The module locks into its cage by a post that a rocking piece carries. Datum: cage stop (y, rearward), underside (z), mm.

- Cage: post within 2.65 x 2.6, front face 2.55 behind the stop, 0.40 to 0.75 below z 0; it takes 90 N rearward. Released, it must be flush or sunk.
- Pivot: y -3.3, z -0.65, in two seats 1.45 wide, 7.8 across, closed below at z -1.3.
- Channel: 5.9 wide, roof z 1.52, rising behind y 3.6 to 1.9, end y 5.45. Ahead of y -5.2 there is 9.2 of width; a ceiling at z 0.2, ahead of y -7.8, is the rest stop. The nose's underside is at z -1.85.
- Release cams, on the bail: x ±3.6, radius 0.2, centres moving from (-7.87, -0.37) to (-7.63, -1.07).
- Spring: 1.4 outside, 0.2 wire, pushing down at y 4.4, seat z 0.5, up to 1.6 N.
- A fixed rest, 0.9 wide, y 0.2 to 1.3, passes through.

50,000 a year.

The post, pivots and cam faces all have to agree, so they are cast as one rocker in zinc, tumbled and nickel plated. The 90 N decides the alloy. Beside the window for the fixed rest the arm is 4.3 x 0.81, and a pull at the post's tip gives 90/3.49 + 90 x 0.91/0.47 = 200 MPa. ZA-8 yields near 290 at room temperature.

Trunnions of 1.3 diameter, 7.6 across, sit 0.4 below the middle of the post's face, so a pull turns the post deeper into the cage.

In front, a shoe 8.7 wide slopes 20° under the cams. They rock it 7.9°, and the post rises from 0.5 proud to 0.3 sunk. The arm thins from 1.1 to 0.7 at the post and 0.5 at the spring, because the rear lifts most and must clear the roof.

The post is ramped behind for insertion and upright in front. A small cone centres the spring.

CAD program (CadQuery, mm):

```python
"""Latch. A rocker: the shoe in front goes down, the post behind goes up. Origin at the stop."""

from math import cos, radians, tan
import cadquery as cq

CATCH_Y = -5.4
PORT_END = CATCH_Y + 8.7
PIVOT_Y = -7.4
PIVOT_Z = -0.6
BAIL_LEAN = 10
CAM_X = 3.6
CAM_Y = -0.5
CAM_Z = 0.15
CAM_R = 0.2
CAM_POCKET = -5.2
KNUCKLE_X = CAM_X + 1  # half the width ahead of CAM_POCKET
ROCK_Y = -3.3
ROCK_Z = -0.65
TRUNNION_D = 1.3
TRUNNION_L = 7.6
LATCH_W, LATCH_FRONT, LATCH_END, SILL_Z = 5.5, -8.7, 5.15, 0.2
SHOE_SLOPE, SHOE_SOLE = 20, [(LATCH_FRONT, -1.12), (-7.35, -1.3)]  # tilted, the sole is level with the nose's underside
ROOT_T, ARM_T, LATCH_T, SEAT_W = 1.1, 0.7, 0.5, 1.8  # the arm thins from the stop to the post, and on to the spring's seat
POST_Y, POST_W, POST_TIP, POST_H, POST_FLAT = 2.55, 2.65, 0.8, 0.5, 1.2  # SFF-8432 latch post, 0.4 to 0.75 high
REST_W = 0.9
WINDOW_L = 1.7
SPRING_Y = 4.4
SPRING_D = 1.4
SPRING_WIRE = 0.2
PILOT_H = 0.4
BAIL_FRAME = cq.Location((0, PIVOT_Y, PIVOT_Z), (-BAIL_LEAN, 0, 0))


def on_bail(y, z):
    """Where a point of the bail lies in the module's side view."""
    point = (BAIL_FRAME * cq.Location((0, y, z))).toTuple()[0]
    return point[1], point[2]


belly = ROCK_Z - 0.25
cam_y, cam_z = on_bail(CAM_Y, CAM_Z)
under_cam = cam_z - (CAM_R + 0.02) / cos(radians(SHOE_SLOPE))
shoe = [(y, under_cam + (cam_y - y) * tan(radians(SHOE_SLOPE))) for y, _ in reversed(SHOE_SOLE)]  # the cams press on this face

post = (
    cq.Workplane("XY")
    .polyline([(-POST_W / 2, POST_Y), (POST_W / 2, POST_Y), (POST_TIP / 2, LATCH_END), (-POST_TIP / 2, LATCH_END)])
    .close()
    .extrude(-POST_H)
)
lead_in = (  # lead-in for the cage's tab
    cq.Workplane("YZ")
    .polyline([(POST_Y + POST_FLAT, -POST_H), (LATCH_END, -POST_H), (LATCH_END, 0)])
    .close()
    .extrude(POST_W, both=True)
)
arm = (
    cq.Workplane("YZ")
    .polyline([*SHOE_SOLE, (CAM_POCKET, belly), (-1.3, belly), (-0.2, 0),
               (LATCH_END, 0), (LATCH_END, LATCH_T), (SPRING_Y - SPRING_D / 2, LATCH_T), (POST_Y, ARM_T), (-0.5, ROOT_T),
               (CAM_POCKET, SILL_Z), (LATCH_FRONT, SILL_Z)])
    .close()
    .extrude(LATCH_W / 2, both=True)
)
corner = (
    cq.Workplane("XY")
    .polyline([(LATCH_W / 2, PORT_END), (LATCH_W / 2, LATCH_END), (SEAT_W / 2, LATCH_END)])
    .close()
    .extrude(ROOT_T)
)
window = (
    cq.Workplane("XY")
    .center(0, WINDOW_L / 2)
    .rect(REST_W + 0.3, WINDOW_L)
    .extrude(ROOT_T)
    .edges("|Z")
    .fillet(0.2)
)
shoe_block = (
    cq.Workplane("YZ")
    .polyline([*SHOE_SOLE, *shoe])
    .close()
    .extrude(KNUCKLE_X - 0.25, both=True)
)
trunnion = (
    cq.Workplane("YZ", origin=(0, ROCK_Y, ROCK_Z))
    .circle(TRUNNION_D / 2)
    .extrude(TRUNNION_L / 2, both=True)
)
pilot = cq.Workplane(obj=cq.Solid.makeCone(  # pilot for the spring
    SPRING_D / 2 - SPRING_WIRE - 0.05, SPRING_D / 4, PILOT_H, cq.Vector(0, SPRING_Y, LATCH_T)
))

result = (
    post.cut(lead_in)
    .union(arm)
    .cut(corner)
    .cut(corner.mirror("YZ"))
    .cut(window)
    .union(shoe_block)
    .union(trunnion)
    .union(pilot)
)
```
